In a two-axis camera gimbal this piece joins the roll motor to the pitch motor. The datum is on the pitch axis, midway between two cameras: x along that axis, y aft, z up, in mm.

- Pitch motor: 35 across, 18 long, axis on x. Its base faces -x at x = -6.5, with four M2.5 holes on a 25 circle and a 17 mm pilot.
- Roll motor: axis along y at x = 12.5. Its turning face is at y = 52, with M2.5 holes on a 30 circle, a pilot 17 across and 1 high, and an 8.5 hollow shaft.
- The roll balance must be adjustable by 1 mm each way along x.
- Four thin cables come through that shaft and go to both sides.
- Camera housings turn beyond x = ±10 and, as far out as x = 33, sweep 47 round the pitch axis.
- Stop posts: M2.5 at y = -19.8, z = 4.6, pointing to -x; M3, 28 below the roll axis, pointing aft.
- It swings 0.45 kg, at up to 2.1 g.
- 60 a year.

Everything the gimbal points hangs on this link, and two motors need true faces at right angles. I mill it from 6061 in three set-ups and paint it with the seats masked. The metal also draws heat from the pitch motor.

A drum 49 mm across and 18 mm wide fits between the housings with 1 mm on each side. Its wall is 1.2 mm, and a 2.5 mm web carries the pitch motor. A neck 14 mm high leads back to a 3 mm flange, which begins at y = 49, just outside the housings' sweep.

The cables need a way to both sides, so a window 28 x 10 mm goes through neck and drum. It leaves two straps 2 mm thick. At 2.1 g the load is 9 N, and the straps see about 6 MPa.

The flange's pilot seat and three screw holes are slots that allow 1 mm each way, so the roll is balanced by sliding. A tongue below holds the roll's stop post. The window's 4.2 mm corners suit an 8 mm cutter.

The part in CadQuery (millimetres):

```python
"""Roll link. The drum between the cameras: it holds the pitch motor, and is screwed to the roll motor's bell through slots, in which the roll is balanced."""

from math import cos, radians, sin
import cadquery as cq

M25_HOLE = 2.9
M3_HOLE = 3.4
EDGE = 0.4
MOTOR_PCD = 25
PILOT_D = 17
PILOT_SEAT, PILOT_DEPTH = PILOT_D + 0.1, 1.2
DRUM_R, DRUM_W, DRUM_WALL, WEB_T = 24.5, 18, 1.2, 2.5
ROLL_X, ROLL_TRIM = 12.5, 1  # the roll axis passes through the mass centre, on the heavier camera's side; slots trim it so far each way
ROLL_FACE, FLANGE_T, FLANGE_H, NECK_H, NECK_R = 52, 3, 26, 14, 4.5
ROLL_PCD = 30  # of the roll motor's bell
LINK_WINDOW, WINDOW_R, LINK_BORE = (18, 46, 10), 4.2, 10.1  # cable way: from and to along y, height; corners; bore along the roll axis
ROLL_POST_R = 28
PITCH_POST_R = 20.3
PITCH_POST_ANGLE = 167
PITCH_POST_AT = (PITCH_POST_R * cos(radians(PITCH_POST_ANGLE)), PITCH_POST_R * sin(radians(PITCH_POST_ANGLE)))


def polar(r, angle, x=0, y=0):
    return (x + r * cos(radians(angle)), y + r * sin(radians(angle)))


def circle_of(d, turn=0, x=0, y=0):
    """Four holes on a pitch circle."""
    return [polar(d / 2, turn + 45 + 90 * k, x, y) for k in range(4)]


def at_x(x):
    return cq.Workplane("YZ", origin=(x, 0, 0))


def at_y(y):
    """Sketches in x and z; extrudes toward the nose."""
    return cq.Workplane("XZ", origin=(0, y, 0))


def slots(plane, d, travel, places):
    """Holes that are drawn out along x, so far each way."""
    return plane.pushPoints(places).slot2D(2 * travel + d, d)


def bore(x, d, depth, above=0.01):
    """A round seat with its lead-in, sunk under a plane and cleared for some way above it."""
    r = d / 2
    section = [(above, 0), (above, r + EDGE + above), (-EDGE, r), (-depth, r), (-depth, 0)]
    return cq.Workplane("XY", origin=(x, 0, 0)).polyline(section).close().revolve(360, (0, 0, 0), (1, 0, 0))


def link_side():
    """The roll link's drum and neck with their fillets."""
    foot = ROLL_FACE - FLANGE_T
    return (
        at_x(0).circle(DRUM_R).extrude(DRUM_W / 2, both=True)
        .union(at_x(0).box(foot, NECK_H, DRUM_W, centered=(False, True, True)))
        .union(at_x(0).center(foot, 0).box(FLANGE_T, FLANGE_H, DRUM_W, centered=(False, True, True)))
        .edges("|X")
        .filter(lambda e: abs(abs(e.Center().z) - NECK_H / 2) < 0.01)
        .fillet(NECK_R)
    )


ROLL_HOLES = [polar(ROLL_PCD / 2, angle, ROLL_X) for angle in (-90, 0, 90)]  # in x and z; the neck covers the bell's fourth hole


def link_flange():
    """The roll link's flange with the tongue for the stop post."""
    left, right, top, tongue = -DRUM_W / 2 - 2, ROLL_X + ROLL_PCD / 2 + 5, ROLL_PCD / 2 + 4.5, -ROLL_POST_R - 4
    points = [(left, -FLANGE_H / 2 - 1), (ROLL_X - 7, -top), (ROLL_X - 5, tongue), (ROLL_X + 5, tongue), (ROLL_X + 7, 2 - top), (right, -5), (right, 5),
              (ROLL_X + 6, top), (ROLL_X - 6, top), (left, FLANGE_H / 2 + 1)]
    return at_y(ROLL_FACE).polyline(points).close().extrude(FLANGE_T).edges("|Y").fillet(3.2)


def link_window():
    """The cables' way from the roll axis to both camera housings."""
    near, far, high = LINK_WINDOW
    return at_x(0).center((near + far) / 2, 0).box(far - near, high, 2 * DRUM_W).edges("|X").fillet(WINDOW_R)


web = -DRUM_W / 2 + WEB_T
link = (
    link_side()
    .union(link_flange())
    .cut(bore(DRUM_W / 2, 2 * (DRUM_R - DRUM_WALL), DRUM_W - WEB_T))
    .cut(bore(web, PILOT_SEAT, WEB_T))
    .cut(link_window())
    .cut(at_x(web).pushPoints([*circle_of(MOTOR_PCD), PITCH_POST_AT]).circle(M25_HOLE / 2).extrude(-WEB_T))
    .cut(at_y(ROLL_FACE).center(ROLL_X, 0).circle(LINK_BORE / 2).extrude(ROLL_FACE - LINK_WINDOW[1] + 2))
    .cut(slots(at_y(ROLL_FACE), PILOT_SEAT, ROLL_TRIM, [(ROLL_X, 0)]).extrude(PILOT_DEPTH))
    .cut(slots(at_y(ROLL_FACE), PILOT_SEAT + 2 * EDGE, ROLL_TRIM, [(ROLL_X, 0)]).extrude(EDGE, taper=45))
    .cut(slots(at_y(ROLL_FACE), M25_HOLE, ROLL_TRIM, ROLL_HOLES).extrude(FLANGE_T))
    .cut(at_y(ROLL_FACE).center(ROLL_X, -ROLL_POST_R).circle(M3_HOLE / 2).extrude(FLANGE_T))
)

result = link
```
